- Carries a camera and its video transmitter on a servo, which pans them ±90° at up to 300°/s on a small robot.
- Datum: servo axis, at the top of its horn.
- Horn: flat disc 24 mm across, with four 2.4 mm holes on an 8.5 mm radius, at 45° to straight ahead. Its central M3 screw, head 5.6 mm, must go in last, from above.
- Camera: 30 × 30 mm back, 15 mm deep, 20 g. Two M3 threads 20 mm apart, level with the lens. The lens must be about 50 mm up to see over the robot's boards.
- Transmitter: 26 × 20 mm base, 14 g, two M3 threads 18 mm apart, fixed from below and clear of the camera.
- Everything should stay within 45 mm of the axis as it turns; the lens stands 26 mm ahead of the camera's back.
- Volume: 300 a year.

The load is only 34 g, so stiffness and easy assembly matter more than strength. A single fold in 1.6 mm 5052 gives a level foot for horn and transmitter and an upright for the camera.

The upright's front face is 16 mm ahead of the axis. The bend takes 3.6 mm of that, so the foot is flat from 12.4 mm inward and the 12 mm radius disc is supported all over. The lens then reaches 42 mm from the axis.

The transmitter goes behind the axis, centred at 25 mm, where it partly balances the camera. The foot ends at 36 mm, 1 mm past it.

Width is 30 mm and the upright 66 mm high, both matching the camera's edges with its screws at 51 mm. A 7 mm hole on the axis lets the horn's screw and head through, so the whole turret is built on the bench and then fixed with one screw. Corners are rounded to 2 mm for pupils' hands.

CAD program (FreeCAD, mm):

```python
"""Turret bracket. The origin is level with the horn's top, at the upright's front face; the servo's axis stands at x = 16, and +x runs to the rear."""

import math

import FreeCAD as App
import Part
from FreeCAD import Vector

SIDES = (-1, 1)  # left, right
SHEET = 1.6
BEND_R = 2
BEND_OUT = BEND_R + SHEET
CORNER_R = 2
M3_CLEAR = 3.4
M2_CLEAR = 2.4
DISC_HOLE_R = 8.5
TURRET_W, TURRET_FRONT, TURRET_REAR, TURRET_HEIGHT = 30, -16, 36, 66
CAMERA_Z = 51
CAMERA_SCREWS = 20
SENDER_Y = 25
SENDER_SCREWS = 18


def polar(r, degrees):
    a = math.radians(degrees)
    return r * math.cos(a), r * math.sin(a)


def angle_section(foot, leg):
    """A folded angle with its outer corner at the origin, the foot along +x and the leg along +z."""
    leg_lines = Part.makePolygon([Vector(SHEET, 0, BEND_OUT), Vector(SHEET, 0, leg), Vector(0, 0, leg), Vector(0, 0, BEND_OUT)])
    foot_lines = Part.makePolygon([Vector(BEND_OUT, 0, 0), Vector(foot, 0, 0), Vector(foot, 0, SHEET), Vector(BEND_OUT, 0, SHEET)])

    def bend(r):
        mid = BEND_OUT - r * math.sqrt(0.5)
        return Part.Arc(Vector(BEND_OUT - r, 0, BEND_OUT), Vector(mid, 0, mid), Vector(BEND_OUT, 0, BEND_OUT - r)).toShape()

    return Part.Face(Part.Wire(leg_lines.Edges + [bend(BEND_OUT)] + foot_lines.Edges + [bend(BEND_R)]))


def make_angle(foot, leg, width, foot_holes, leg_holes):
    """A folded bracket: the foot lies on z = 0 toward +x, the leg rises at x = 0. Holes: (diameter, along the foot or up the leg, y)."""
    section = angle_section(foot, leg).translated(Vector(0, -width / 2, 0))
    angle = section.extrude(Vector(0, width, 0))
    corners = []
    for e in angle.Edges:
        c = e.CenterOfMass
        at_end = abs(c.x - foot) < 1e-4 or abs(c.z - leg) < 1e-4
        if at_end and abs(abs(c.y) - width / 2) < 1e-4:
            corners.append(e)
    angle = angle.makeFillet(CORNER_R, corners)
    holes = [Part.makeCylinder(d / 2, SHEET, Vector(x, y, 0)) for d, x, y in foot_holes]
    holes += [Part.makeCylinder(d / 2, SHEET, Vector(0, y, z), Vector(1, 0, 0)) for d, z, y in leg_holes]
    return angle.cut(holes)


DISC_SCREWS = [polar(DISC_HOLE_R, 45 + 90 * k) for k in range(4)]
TURRET_BRACKET = (TURRET_REAR - TURRET_FRONT, TURRET_HEIGHT, TURRET_W,
                  [(7, -TURRET_FRONT, 0), *[(M2_CLEAR, x - TURRET_FRONT, y) for x, y in DISC_SCREWS], *[(M3_CLEAR, SENDER_Y - TURRET_FRONT, s * SENDER_SCREWS / 2) for s in SIDES]],
                  [(M3_CLEAR, CAMERA_Z, s * CAMERA_SCREWS / 2) for s in SIDES])

result = make_angle(*TURRET_BRACKET)
Part.show(result)
```
